This part carries a servo motor on its machine and holds the front shaft bearing. Distances run rearward from the mounting face.

- Machine: 95 j6 pilot, 3 mm high; four M8 screws on a 115 mm circle at 45°, heads behind the flange.
- Bearing: 52 x 15 mm, front face at 19. A retainer behind it takes four M4 screws on a 67 mm circle. In front of it, a DIN 471 circlip for the 25 mm shaft goes on through the seal's seat, before the seal.
- Shaft seal: 40 x 7 mm, front face at 5, pulled out from the front.
- Gearbox adapter: four M4 screws on a 55 mm circle at 45°, at 5.
- Motor barrel: joint at 54, seat 105 JS7 and 7 deep, with a 101 x 2 O-ring; four M5 screws at ±45, ±45; one 3 mm dowel at 20, -54.
- End winding: from 46.6, out to 45.3 radius, and to 47.8 from 62.5 on; keep 2 mm clear.
- Loads: 879 N radially and 329 N axially at the bearing, 30 N m.
- Coolant outside; a port for leak testing at 42 on the +y side, closed by a countersunk M6 x 10 sealing screw.
- 2,000 a year.

The part joins a thick flange to a thin-floored cup, so I sand-cast it in A356. Pressure die casting would risk porosity in the flange and webs, and its die would need four slides, dear for 2,000 a year. Four cores form the outside, including the pockets behind the 9 mm flange that take the M8 heads. The bolt slots are open outward.

A 4.5 mm floor separates the front recess from the winding room, and four ribs brace the bearing hub. The hub ends at 33.85 while the bearing ends at 34, or at 33.88 with the narrowest ring. So the retainer always nips the ring, provided that the seat's depth of 14.85 is held to +0/-0.05.

The seal's seat opens into a mouth 45 mm wide and 2 deep, where a puller grips. The rear spigot, 104.97 js7, centres the part in the barrel. Its 102 mm groove squeezes the O-ring by 25%. The dowel hole is 3.3 mm, so the dowel only sets the angle and doesn't fight the spigot. The M5 threads are 12.5 mm long, to suit aluminium.

CAD program (CadQuery, mm):

```python
"""Front shield."""

from math import cos, radians, sin, tan
import cadquery as cq

FRAME, CORNER_R = 115, 14
HALF = FRAME / 2
FRONT_L = 54
SIDES, DIAGONALS = (0, 90, 180, 270), (45, 135, 225, 315)
SAND_STOCK = 2
LEAD_IN = 0.5
PITCH = {3: 0.5, 4: 0.7, 5: 0.8, 6: 1, 12: 1}
PILOT_D, PILOT_H, BOLT_CIRCLE, SLOT_W = 95, 3, 115, 9
FLANGE_T, FLANGE_TIPS = 9, 95.5
NECK_R, POCKET_AT, SHOULDER_R, COLLAR_AT = 47.7, 35, 68.5, 45
RECESS_D, RECESS_AT, HUB_D, HUB_AT = 86, 12, 62, 5
SEAL_MOUTH_D, SEAL_MOUTH_L = 45, 2
HUB_BORE = 36  # passes the spread circlip, and the sleeve that backs the bearing's inner ring
HUB_HOLE_R, HUB_THREAD_L, HUB_SINK_D = 27.5, 6, 5
BOSS_D, BOSS_AT, PLUG_AT, PLUG_D = 7, 8.5, 42, 13.5
WEB_T = 4.5
SEAT_D = 105
SPIGOT_D = 104.97
SPIGOT_L = 6
SPIGOT_BORE = 97
RING_GROOVE_D = 102
RING_GROOVE_W = 2.7
RING_LAND = 1.5
TIE = 45
TIE_THREAD_L = 12.5
DOWEL = (20, -54)
DOWEL_HOLE_L = 5.5
DOWEL_CLEAR_D = 3.3
FRONT_BEARING, FRONT_BEARING_AT = (25, 52, 15), 19  # 6205
FLOAT_FIT = 0.02
LIP_SEAL = (25, 40, 7)
RETAINER_AT = FRONT_BEARING_AT + FRONT_BEARING[2]
HUB_END_AT = RETAINER_AT - 0.15  # the bearing stands proud, so that the retainer nips the narrowest ring too
RETAINER_R = 33.5
RETAINER_THREAD_L = 10.5
ABUTMENT_D = 46


def polar(radius, angle):
    return radius * cos(radians(angle)), radius * sin(radians(angle))


def corners(x, y):
    return [(x, y), (-x, y), (-x, -y), (x, -y)]


def outline(points, y=0):
    """A polygon of (radius, z), in the XZ plane at y; a third number rounds that corner."""
    flat = [p[:2] for p in points]
    sketch = cq.Sketch().polygon([*flat, flat[0]])
    for p in points:
        if len(p) == 3:
            sketch = sketch.vertices(cq.selectors.NearestToPointSelector((p[0], p[1], 0))).fillet(p[2]).reset()
    return cq.Workplane("XZ", origin=(0, y, 0)).placeSketch(sketch)


def level(z):
    return cq.Workplane("XY", origin=(0, 0, z))


def drill_depth(size, thread_length):
    return thread_length + 2.5 * PITCH[size]


def tapped_hole(size, length):
    """A blind tapped hole from z = 0 down, with its tap drill."""
    core, deep = (size - PITCH[size]) / 2, drill_depth(size, length)
    return outline([(0, 0), (size / 2, 0), (size / 2, -length), (core, -length), (core, -deep), (0, -deep - core * tan(radians(20)))]).revolve()


def dowel_hole(depth):
    """Drilled to that depth from z = 0 down."""
    r = DOWEL_CLEAR_D / 2
    return outline([(0, 0), (r, 0), (r, -depth), (0, -depth - r * tan(radians(20)))]).revolve()


def spigot_profile(face, way):
    """A shield's spigot from its joint face to its tip, with the O-ring's groove, as (radius, z)."""
    r, root = SPIGOT_D / 2, RING_GROOVE_D / 2
    steps = [(r, 0), (r, RING_LAND), (root, RING_LAND), (root, RING_LAND + RING_GROOVE_W), (r, RING_LAND + RING_GROOVE_W), (r, SPIGOT_L - LEAD_IN), (r - LEAD_IN, SPIGOT_L)]
    return [(x, face + way * z) for x, z in steps]


def front_shield_casting():
    """Too thick at the flange and webs to be die-cast. Four sand cores form the outside, in place of a gravity die's slides"""
    face, back, tip, floor = -SAND_STOCK, FRONT_L + SAND_STOCK, FRONT_L + SPIGOT_L + SAND_STOCK, RECESS_AT + WEB_T
    hub_end, seat_r = HUB_END_AT + SAND_STOCK, FRONT_BEARING[1] / 2 - SAND_STOCK
    casting = (
        level(face).rect(FRAME, FLANGE_TIPS).extrude(FLANGE_T + 4 - face)
        .union(level(face).rect(FLANGE_TIPS, FRAME).extrude(FLANGE_T + 4 - face))
        .union(level(FLANGE_T + 4).rect(FRAME, FRAME).extrude(back - FLANGE_T - 4).edges("|Z").fillet(CORNER_R))
    )
    # Pockets for the mounting bolts
    pocket = outline([(85, FLANGE_T - 0.6), (NECK_R, FLANGE_T + 0.2, 1.5), (NECK_R, POCKET_AT - 5, 2), (57, POCKET_AT - 0.3, 6),
                      (SHOULDER_R, POCKET_AT + 0.3, 1.5), (SHOULDER_R, COLLAR_AT - 0.2, 1.5), (85, COLLAR_AT + 0.3)], HALF).extrude(FRAME)
    for angle in DIAGONALS:
        casting = casting.cut(pocket.rotate((0, 0, 0), (0, 0, 1), angle))
    # Pilot, spigot and the recess round the hub
    pilot = outline([(0, face), (PILOT_D / 2 + SAND_STOCK + 0.2, face), (PILOT_D / 2 + SAND_STOCK, face - PILOT_H), (0, face - PILOT_H)]).revolve()
    spigot = outline([(0, back), (SEAT_D / 2 + SAND_STOCK + 0.3, back), (SEAT_D / 2 + SAND_STOCK, tip), (0, tip)]).revolve()
    recess = outline([(0, face - PILOT_H), (RECESS_D / 2, face - PILOT_H), (RECESS_D / 2 - 0.6, RECESS_AT, 3), (HUB_D / 2 + 0.3, RECESS_AT, 2),
                      (HUB_D / 2, HUB_AT - SAND_STOCK), (0, HUB_AT - SAND_STOCK)]).revolve()
    bosses = (
        cq.Workplane("YX", origin=(0, 0, RECESS_AT + 1))
        .polarArray(RETAINER_R, 0, 360, 4).circle(BOSS_D / 2)
        .extrude(RECESS_AT + 1 - BOSS_AT, taper=5)
    )
    casting = casting.union(pilot).union(spigot).cut(recess).union(bosses)
    # Room for the end winding, round the bearing hub with its bosses and ribs
    room = outline([(0, FRONT_BEARING_AT + SAND_STOCK), (seat_r - 0.6, FRONT_BEARING_AT + SAND_STOCK, 3), (seat_r, hub_end), (HUB_D / 2 - 0.5, hub_end),
                    (HUB_D / 2 + 0.2, floor, 3), (SPIGOT_BORE / 2 - 1.3, floor, 3), (SPIGOT_BORE / 2, tip), (0, tip)]).revolve()
    wall = outline([(NECK_R - 5, floor - 1), (NECK_R - 4.3, POCKET_AT - 2, 3), (52, POCKET_AT + 4), (52, floor - 1)], 30).extrude(60)
    for angle in DIAGONALS:
        room = room.cut(wall.rotate((0, 0, 0), (0, 0, 1), angle))
    hub_bosses = level(floor - 1).polarArray(RETAINER_R, 0, 360, 4).circle(5.2).extrude(hub_end - floor + 1, taper=2)
    ribs = level(floor - 1).polarArray(43, 0, 360, 4).rect(16, 6).extrude(11, taper=3)
    return casting.cut(room).union(hub_bosses).union(ribs)


def front_bore_profile():
    """The bearing's seat, from the hub's end forward."""
    seat, step = (FRONT_BEARING[1] + FLOAT_FIT) / 2, FRONT_BEARING_AT - 3
    return [(seat + LEAD_IN, HUB_END_AT), (seat, HUB_END_AT - LEAD_IN), (seat, FRONT_BEARING_AT), (ABUTMENT_D / 2, FRONT_BEARING_AT), (ABUTMENT_D / 2, step),
            (HUB_BORE / 2, step), (HUB_BORE / 2, HUB_AT - SAND_STOCK - 1)]


def seal_seat_profile():
    """From the hub's face backward: a mouth in which a puller grips the seal, and its seat."""
    seat, mouth, floor = LIP_SEAL[1] / 2, HUB_AT + SEAL_MOUTH_L, HUB_AT + LIP_SEAL[2]
    return [(HUB_D / 2 + 2, HUB_AT), (SEAL_MOUTH_D / 2, HUB_AT), (SEAL_MOUTH_D / 2, mouth), (seat + 0.3, mouth), (seat, mouth + 0.8), (seat, floor), (HUB_BORE / 2 - 0.5, floor)]


def pilot_profile():
    return [(PILOT_D / 2 - LEAD_IN, -PILOT_H), (PILOT_D / 2, LEAD_IN - PILOT_H), (PILOT_D / 2, 0)]


shield = front_shield_casting()
# Turned: flange face, pilot, hub face, spigot and seats
for profile in (
    [(40, -8), (40, -PILOT_H), *pilot_profile(), (85, 0), (85, -8)],
    [(0, 0), (HUB_D / 2 + 2, 0), *seal_seat_profile(), (0, HUB_AT + LIP_SEAL[2])],
    [(85, FRONT_L), *spigot_profile(FRONT_L, 1), (45, FRONT_L + SPIGOT_L), (45, FRONT_L + 10), (85, FRONT_L + 10)],
    [(0, HUB_END_AT + 3), (40, HUB_END_AT + 3), (40, HUB_END_AT), *front_bore_profile(), (0, HUB_AT - SAND_STOCK - 1)],
):
    shield = shield.cut(outline(profile).revolve())
# Bolt slots
shield = shield.cut(level(0).polarArray(BOLT_CIRCLE / 2 + 12, 45, 360, 4).slot2D(24 + SLOT_W, SLOT_W).extrude(FLANGE_T + 2))
# Holes for a gearbox adapter
hub_hole = tapped_hole(4, HUB_THREAD_L).rotate((0, 0, 0), (1, 0, 0), 180)
hub_sink = cq.Workplane(obj=cq.Solid.makeCone(HUB_SINK_D / 2, 0, HUB_SINK_D / 2))
for angle in DIAGONALS:
    place = (*polar(HUB_HOLE_R, angle), HUB_AT)
    shield = shield.cut(hub_hole.translate(place)).cut(hub_sink.translate(place))
# Holes for the retainer, the tie screws and the dowel
retainer_hole = tapped_hole(4, RETAINER_THREAD_L)
for angle in SIDES:
    shield = shield.cut(retainer_hole.translate((*polar(RETAINER_R, angle), HUB_END_AT)))
tie_hole = tapped_hole(5, TIE_THREAD_L)
for x, y in corners(TIE, TIE):
    shield = shield.cut(tie_hole.translate((x, y, FRONT_L)))
shield = shield.cut(dowel_hole(DOWEL_HOLE_L).translate((*DOWEL, FRONT_L)))
# Leak-test port
shield = shield.copyWorkplane(cq.Workplane("ZX", origin=(0, HALF, PLUG_AT))).cskHole(6, PLUG_D, 90, depth=12)

result = shield
```
